On an ROV's bow, one bracket carries the upper gripper arm over a camera pod and holds the arm's gears in mesh. Datum: x forward from the bulkhead's front face, y from the centre line, z from the arm's axis, in mm.

- Bulkhead: 2.9 mm thread-forming screws come through it at y ±26, z −25 and −66.
- Two gears, 37 outside, on axes z 0 and −35, fill x 1 to 19. Their teeth press on each other with 182 N at rated torque, and up to 365 N at the drive's limit, 20° off sideways.
- The lower gear's 12 mm shaft ends at x 31 and needs a flanged bush, 14 outside.
- Arm housing: 32 diameter, x 30 to 81, with a 22 mm spigot 10 long behind it and M4 threads below at x 47 and 64. The arm carries 4.9 N at x 199.
- Camera pod: 54 diameter, lying across at x 73, z −74, hung by M4 screws at y ±35.
- A cover takes 2.9 mm screws at x 8 and 31, y ±26, z −7.
- Chlorinated water; two a year.

So many seats at different heights would take several set-ups to mill, so at two a year this is one PA12 piece from the powder printer. Printing can't hold the gears' centre distance, though. The 14 mm bush seat and the 22 mm spigot seat are therefore reamed in one jig, 35 apart.

Two webs, 8 thick, run from the bulkhead past the gears, with 3.5 mm clear of the teeth on either side. A wall joins them just ahead of the gears and holds both shafts, so most of the tooth force closes inside one piece instead of bending the bulkhead.

Ahead of it, a bed with a shallow round trough cradles the housing, whose two screws come up from below in counterbored holes. A wider ledge underneath is hollowed to the pod's 54 mm and takes its hanging screws from above.

The payload's moment is 4.9 × 0.199 = 0.98 N m. Over screws 41 apart in height, that is about 12 N each.

The gears load these screws more. The sideways part of the tooth force, 171 N, acts on two axes 35 apart and twists the saddle with 171 × 0.035 = 6.0 N m. On four screws, each 33 from their common middle, that is about 45 N across each, and 90 N at the drive's limit. Over only 10 mm of a 2.9 mm screw, 90 N presses on the PA12 with 3 MPa, which it bears easily.

The model, in build123d:

```python
"""Saddle. Stands on the front bulkhead, straddles the gears, locates both their shafts in its wall, and carries the upper arm above the camera pod.
Drawn in the vehicle's axes: the bulkhead's front face is at x = 118, and the arm's axis at z = 245."""

from build123d import *

CLEAR = {2.5: 2.9, 2.9: 3.4, 3: 3.4, 4: 4.5, 4.2: 4.5}  # clearance holes
PILOT = {2.2: 1.7, 2.9: 2.3, 4.2: 3.2}  # for thread-forming screws
PLATE = 10
FRONT_X = 108
UPPER_Z = 245
GEAR_MODULE = 1
GEAR_TEETH = 35
UPPER_DRIVE_Z = UPPER_Z - GEAR_MODULE * GEAR_TEETH
ARM_D = 32
ARM_X = 148
ARM_L = 51
ARM_SCREWS = (17, 34)
SPIGOT_D = 22
BUSH = (12, 14, 12, 20, 1)  # flanged polymer bush: bore, outside, length, flange, its thickness
SADDLE_WEB, SADDLE_WEB_X, SADDLE_WEB_Z, SADDLE_SCREW_Z = (22, 30), 156, (172, 238), (179, 220)
SADDLE_X, SADDLE_Z, SADDLE_LEDGE, SADDLE_LEDGE_X, SADDLE_BED = (139, 207), (192, 214), 41, 171, (20, 233)
SADDLE_BEAD = 4  # along the top edges of its ledge and its bed
POD_X = 191
POD_Z = 171
POD_D = 54
POD_L = 62
POD_CAP_T = 8
FAIRING_SCREWS = ((126, 26), (149, 26))
X, Y, Z = Vector(1, 0, 0), Vector(0, 1, 0), Vector(0, 0, 1)
UP = (Align.CENTER, Align.CENTER, Align.MIN)


def both_sides(half):
    """A symmetric outline from its right half."""
    return [*half, *[(-x, y, r) for x, y, r in reversed(half)]]


def outline(points, plane=Plane.XY):
    """A face through (x, y, corner radius)."""
    with BuildSketch(plane) as face:
        with BuildLine():
            Polyline(*[p[:2] for p in points], close=True)
        make_face()
        for x, y, r in points:
            if r:
                fillet(face.vertices().sort_by_distance((x, y, 0))[0], r)
    return face.sketch


def block(x0, x1, y0, y1, z0, z1, mode=Mode.ADD):
    with Locations(((x0 + x1) / 2, (y0 + y1) / 2, (z0 + z1) / 2)):
        Box(abs(x1 - x0), abs(y1 - y0), abs(z1 - z0), mode=mode)


def rod(d, at, along, length, mode=Mode.ADD):
    with Locations(Plane(at, z_dir=along)):
        Cylinder(d / 2, length, align=UP, mode=mode)


def hole(at, along, d, depth, **more):
    return {"at": list(at), "along": list(along), "d": d, "depth": depth, **more}


def drill(table):
    """Cuts drilled holes with their points, threads, reamed sizes and countersinks."""
    for h in table:
        with Locations(Plane(Vector(h["at"]) - Vector(h["along"]), z_dir=h["along"])):
            Cylinder(h.get("ream", h["d"]) / 2, h["depth"] + 1, align=UP, mode=Mode.SUBTRACT)
            if "tap" in h:
                Cylinder(h["tap"] / 2, h["tap_depth"] + 1, align=UP, mode=Mode.SUBTRACT)
            if "countersink" in h:
                Cone(h["countersink"] / 2 + 1, 0, h["countersink"] / 2 + 1, align=UP, mode=Mode.SUBTRACT)
            with Locations((0, 0, h["depth"] + 1)):
                Cone(h["d"] / 2, 0, 0.3 * h["d"], align=UP, mode=Mode.SUBTRACT)


SADDLE_SCREWS = [(s * sum(SADDLE_WEB) / 2, z) for s in (-1, 1) for z in SADDLE_SCREW_Z]
SADDLE_HOLES = [hole((SADDLE_X[0], 0, UPPER_DRIVE_Z), X, BUSH[1] - 0.5, BUSH[2] + 1, ream=BUSH[1]),
                hole((SADDLE_X[0], 0, UPPER_Z), X, SPIGOT_D - 0.5, ARM_X - SADDLE_X[0] + 2, ream=SPIGOT_D)]  # reamed in one jig, they set the gears' distance
ARM_SCREW_SEAT, POD_SCREW_Y = UPPER_Z - ARM_D / 2 - 18, POD_L / 2 + POD_CAP_T / 2

back = FRONT_X + PLATE
with BuildPart() as saddle:
    for y in (-SADDLE_WEB[0], SADDLE_WEB[1]):
        web = [(back, SADDLE_WEB_Z[0], 0), (SADDLE_X[0], SADDLE_WEB_Z[0], 6), (SADDLE_WEB_X, SADDLE_Z[0], 0), (SADDLE_WEB_X, SADDLE_WEB_Z[1], 2), (back, SADDLE_WEB_Z[1], 0)]
        extrude(outline(web, Plane.XZ.offset(-y)), SADDLE_WEB[1] - SADDLE_WEB[0], -Y)
    ledge = [(SADDLE_WEB[1], SADDLE_X[0], 0), (SADDLE_WEB[1], SADDLE_LEDGE_X - 10, 6), (SADDLE_LEDGE, SADDLE_LEDGE_X, 6), (SADDLE_LEDGE, SADDLE_X[1], 7)]
    extrude(outline([(x, y, r) for y, x, r in both_sides(ledge)], Plane.XY.offset(SADDLE_Z[0])), SADDLE_Z[1] - SADDLE_Z[0], Z)
    bed = both_sides([(SADDLE_BED[0], SADDLE_Z[1], 0), (SADDLE_BED[0], SADDLE_BED[1], 3)])
    extrude(outline(bed, Plane.YZ.offset(ARM_X)), ARM_L, X)
    for y, z, start, end in ((SADDLE_LEDGE, SADDLE_Z[1], SADDLE_LEDGE_X + 3, SADDLE_X[1] - 7), (*SADDLE_BED, SADDLE_WEB_X + 2, ARM_X + ARM_L)):
        for s in (-1, 1):
            rod(SADDLE_BEAD, (start, s * (y - 0.5), z - SADDLE_BEAD), X, end - start)
    block(SADDLE_X[0], ARM_X, -SADDLE_WEB[0], SADDLE_WEB[0], SADDLE_Z[1], SADDLE_WEB_Z[1])
    rod(ARM_D, (SADDLE_X[0], 0, UPPER_Z), X, ARM_X - SADDLE_X[0])
    rod(ARM_D, (ARM_X, 0, UPPER_Z), X, ARM_L, Mode.SUBTRACT)
    rod(POD_D, (POD_X, -SADDLE_LEDGE, POD_Z), Y, 2 * SADDLE_LEDGE, Mode.SUBTRACT)
    for along in ARM_SCREWS:
        rod(CLEAR[4], (ARM_X + along, 0, UPPER_Z), -Z, UPPER_Z - POD_Z, Mode.SUBTRACT)
        rod(8, (ARM_X + along, 0, ARM_SCREW_SEAT), -Z, UPPER_Z - POD_Z, Mode.SUBTRACT)
    for s in (-1, 1):
        rod(CLEAR[4], (POD_X, s * POD_SCREW_Y, POD_Z), Z, SADDLE_Z[1] - POD_Z, Mode.SUBTRACT)
        for x, y in FAIRING_SCREWS:
            rod(PILOT[2.9], (x, s * y, SADDLE_WEB_Z[1]), -Z, 12, Mode.SUBTRACT)
    for y, z in SADDLE_SCREWS:
        rod(PILOT[2.9], (back, y, z), X, 17, Mode.SUBTRACT)
    drill(SADDLE_HOLES)

result = saddle.part
```
